- A filter panel for the long walls of a pool robot's debris basket. It must stop everything over 0.2 mm.
- It lies on the inside of a 2.3 mm polypropylene wall and is fixed to it for good.
- Datum: the middle of the wall, heights up from the robot's ground level. The wall's windows span 129 mm to each side, between heights 39 and 172, with bars between them.
- The wall's flat inside reaches about 136 mm to each side before the corners begin. The basket's floor is at 32. Both long walls lean outward toward the top, one by 1.1 degrees and the other by 9.7.
- Water flows outward through it. If it clogs, it sees 0.03 bar, about 24 N on the largest window, 125 by 64 mm.
- Chlorinated water; rinsed with a hose.
- 80,000 a year.

Woven polypropylene with 180 micron openings meets the 0.2 mm limit, and it welds to a polypropylene frame without glue. A steel-rule die cuts it from the roll in one stroke.

The panel is a plain rectangle, 266 by 142 mm, with 3 mm corners. It starts at height 35, so it laps the window field by 4 mm at the sides and the bottom, and by 3 to 5 mm at the top, depending on the wall's slope. That lap is the weld land. The sides stop 3 mm short of the wall's rounded corners, so the mesh lies flat.

It needs no frame of its own: the flow presses it against the wall, and the bars between the windows support it. One size covers the windows of either long wall, so a single die serves both.

CAD program (CadQuery, mm):

```python
"""Side mesh. x runs along the wall from its middle, y up the wall's slope from height 35, z from the wall into the basket."""

import cadquery as cq

MESH = 0.3

MESH_H = (35, 176)

result = (
    cq.Workplane("XY")
    .rect(2 * 133, MESH_H[1] - MESH_H[0] + 1)
    .extrude(MESH)
    .edges("|Z")
    .fillet(3)
    .translate((0, (MESH_H[1] - MESH_H[0] + 1) / 2, 0))
)
```
